In our 20 t press the cylinder pushes upward against the head with 196 kN. I'd like you to design the plate that passes this force from the barrel to the head.

Measure from the barrel's axis, and down from the head's flat seat. The seat is 142 x 162 mm, with a 96 mm hole in the middle and four 9 mm holes at x ±61, y ±60. It is a 4.8 mm plate, backed by two upright walls that run from front to rear, 7.9 mm thick, with their middles at x ±46, and along its front and rear edges by the head's own plates, 9.5 mm thick. It lies in a notch 143 mm wide, open to front, rear and below. The barrel is 80 mm across. Its flange, 94 mm wide and 10 mm thick, has its upper face 15.4 mm below the seat and a 2.5 mm radius at its root. A ring on the barrel rests on the plate, inside the seat's hole, and hangs the cylinder's weight there, about 13 kg. Between flange and ring there is room for 15.47 mm of plate.

At assembly the barrel is turned until its port meets a pipe; it must then be locked from the rear. Expect damp, unheated rooms. Yearly need: 1,500.

The force goes up through the barrel's flange, which is narrower than the seat's hole, so the plate is sheared and bent between flange and head. Its bolts carry only weight, and four 9 mm holes for M8 are enough.

I use 25.4 mm S355 plate and sink the flange 10 mm into its underside. That leaves 15.4 mm above the flange, where the shear is 196 kN / (π x 94.5 x 15.4 mm) = 43 MPa, and the full thickness all round it. Rolled plate can be half a millimetre off, so the recess is bored to leave 15.4 mm under the top face, +0/-0.1 mm, whatever its own depth comes to.

Bending weighs more. I count on the two walls alone; the head's plates over the front and rear edges can only help. Each half of the force, 98 kN, rises on average 28.3 mm from the middle and meets its wall at 46 mm: 98 kN x 17.7 mm = 1.73 kN m across the bore. The parts before and behind the bore take about half each, 0.87 kN m, since the set screw's hole weakens the rear one over only 9 mm of its length. In front that makes 0.87 kN m / 3,810 mm³ = 228 MPa; at the hole, 0.87 kN m / 2,450 mm³ = 355 MPa. S355 of this thickness yields at 345 MPa, so the top may just yield over the hole. To fold the rear part there takes 345 MPa x 3,710 mm³ (its plastic modulus) = 1.28 kN m, so the plate holds, but at the hole it has no elastic reserve.

The blank is plasma-cut with stock to spare, then milled to 142.4 x 161.8 mm, which leaves 0.3 mm each side in the notch. The bore is 80.1 mm and the recess 94.5 mm, so the barrel can be turned by hand. A 2.5 mm chamfer between them clears the radius at the flange's root; without it the flange would ride on that radius.

An M8 hole from the rear face takes a set screw that locks the barrel. Its first 22 mm is opened to 9 mm, so that a short screw reaches. The plate is coated against rust, with the bore, the recess, the M8 thread and the top face within 48 mm of the axis masked: 0.06 mm of paint would close the bore to less than the barrel's 80 mm. The bare bore, recess and top are greased at assembly.

The model, in FreeCAD:

```python
"""Support plate, measured up from its underside; its top, at z = 25.4, bears on the head's seat, and +y is the rear."""

import FreeCAD as App
import Part
from FreeCAD import Vector

NY = Vector(0, -1, 0)
PZ = Vector(0, 0, 1)
SIDES = (-1, 1)
CLEARANCE = {4: 4.5, 5: 5.5, 6: 6.6, 8: 9, 10: 11}  # ISO 273 holes for metric screws


def inch(size):
    """A size of inch stock, in mm."""
    return round(25.4 * size, 3)


MEDIUM = 6.35
HEAVY = 9.53
LEG_GAP = 130
LEG_IN = LEG_GAP / 2
LEG_OUT = LEG_IN + MEDIUM
HEAD_T = HEAVY
HEAD_OUT = LEG_OUT + HEAD_T
NOTCH_W = 143
BARREL_TOP_D = 80  # above its flange
BARREL_FLANGE_D, BARREL_FLANGE, BARREL_ROOT_R = 94, 10, 2.5  # sunk in the support plate; its root bears 420 MPa at rated force
SUPPORT_W, SUPPORT_T = NOTCH_W - 0.6, inch(1)
SUPPORT_BORE, SUPPORT_SEAT_D, SUPPORT_HOLE = BARREL_TOP_D + 0.1, BARREL_FLANGE_D + 0.5, CLEARANCE[8]
SUPPORT_MOUTH = SUPPORT_BORE + 2 * BARREL_ROOT_R  # a chamfer clears the flange's root
SUPPORT_BOLTS = [(s * 61, t * 60) for s in SIDES for t in SIDES]
BARREL_SCREW_Z = 18
BARREL_SCREW_SUNK = 22


def drill(part, at, along, d, depth, point=True):
    """The part with a drilled hole; without its point it is flat-bottomed."""
    part = part.cut(Part.makeCylinder(d / 2, depth, at, along))
    if point:
        part = part.cut(Part.makeCone(d / 2, 0, 0.3 * d, at + along * depth, along))
    return part


def countersink(part, at, along, wide, narrow, depth):
    """The part with a cone at a hole's mouth."""
    return part.cut(Part.makeCone(wide / 2, narrow / 2, depth, at, along))


plate = Part.makeBox(SUPPORT_W, 2 * HEAD_OUT, SUPPORT_T, Vector(-SUPPORT_W / 2, -HEAD_OUT, 0))
plate = drill(plate, Vector(0, 0, 0), PZ, SUPPORT_BORE, SUPPORT_T, point=False)
for x, y in SUPPORT_BOLTS:
    plate = drill(plate, Vector(x, y, 0), PZ, SUPPORT_HOLE, SUPPORT_T, point=False)
plate = drill(plate, Vector(0, 0, 0), PZ, SUPPORT_SEAT_D, BARREL_FLANGE, point=False)
plate = countersink(plate, Vector(0, 0, BARREL_FLANGE), PZ, SUPPORT_MOUTH, SUPPORT_BORE, BARREL_ROOT_R)
plate = drill(plate, Vector(0, HEAD_OUT, BARREL_SCREW_Z), NY, 8, HEAD_OUT)  # M8
plate = drill(plate, Vector(0, HEAD_OUT, BARREL_SCREW_Z), NY, CLEARANCE[8], BARREL_SCREW_SUNK)

result = plate.removeSplitter()
Part.show(result)
```
